One side of a robot's tilting wrist turns in an 80 × 95 × 7 ball bearing, and this shaft joins the wrist to that bearing. Measured outward from the floor of the wrist's recess, z = 0, the recess is Ø80.04 and 1.5 deep, a spacer ring lies from z 1.5 to 3.5, and the bearing from z 3.5 to 10.5; its inner ring is Ø84.8 outside and is pressed onto the shaft. The wrist has four M4 threads at radius 35, at 32° above and below the horizontal on both sides. Motor leads pass through the middle, up to 27.5 mm from the axis, inside a plastic liner 2 mm thick. The liner's Ø84 flange lies flat on the shaft's outer face, and the leads brush past that flange. The bearing brings up to 2 kN sideways; 400 a year.

Leads and liner need a bore of about Ø60, and the bearing fixes the outside at Ø80, so the whole shaft is a ring with a 10 mm wall. The screws must fit within that wall. M4 heads in Ø7.5 pockets leave 1.25 mm on either side, too little for aluminium here, so the ring is C45 steel, turned from tube and then drilled.

The Ø80 surface runs straight from the recess to the bearing, and one diameter centres both. Between the chamfers 0.7 mm of the recess's depth bears, which takes the side load at 2000 / (80 × 0.7) = 36 MPa, and the screws only clamp.

A lip of Ø84, 1.2 thick, backs the bearing's inner ring without touching its outer ring. It isn't there to clamp the ring: the shaft seats on the recess's floor with the lip at z 10.5, and a ring 7 wide may be made up to 0.15 narrower. The press fit holds the ring, and the spacer keeps it from working off the shaft. The screws seat at z 7.5 and their heads end at 11.5, just under the outer face at 11.7, so the liner's flange lies flat over them.

The part in CadQuery (millimetres):

```python
"""Stub shaft. Its z runs outward along the tilt axis; the floor of the wrist's recess, the brief's z = 0, is at z = 60.5 here."""

import math
import cadquery as cq

CENTRE = (0, 0)
CLEAR = {3: 3.4, 4: 4.5, 5: 5.5, 6: 6.6, 8: 9, 10: 11}
LEAD_IN = 0.5


def polar(r, angle, at=CENTRE):
    return at[0] + r * math.cos(math.radians(angle)), at[1] + r * math.sin(math.radians(angle))


TINE_GAP = (-63, 64)
J5_BEARING = (80, 95, 7)
J5_BEARING_FROM = TINE_GAP[1]
STUB_FROM = 60.5
STUB_BORE = 60
STUB_END = J5_BEARING_FROM + J5_BEARING[2]
STUB_SCREWS = [polar(35, a) for a in (32, 148, 212, 328)]

flange = (
    cq.Workplane("XY", origin=(0, 0, STUB_END))
    .circle(84 / 2)
    .extrude(1.2)
    .faces("<Z or >Z")
    .edges()
    .chamfer(0.3)
)

stub = (
    cq.Workplane("XY", origin=(0, 0, STUB_FROM))
    .circle(J5_BEARING[0] / 2)
    .extrude(STUB_END - STUB_FROM)
    .faces("<Z")
    .edges()
    .chamfer(0.3)
    .union(flange)
)

bore = (
    cq.Workplane("XY", origin=(0, 0, STUB_FROM))
    .circle(STUB_BORE / 2)
    .extrude(STUB_END + 1.2 - STUB_FROM)
)

stub = (
    stub.cut(bore)
    .faces("<Z or >Z")
    .edges(cq.selectors.RadiusNthSelector(0))
    .chamfer(LEAD_IN)
)

# The holes that the screws pass, counterbored from the flange
stub = (
    stub.copyWorkplane(cq.Workplane("XY", origin=(0, 0, STUB_END + 1.2)))
    .pushPoints(STUB_SCREWS)
    .cboreHole(CLEAR[4], 7.5, 3 + 1.2)
)

result = stub
```
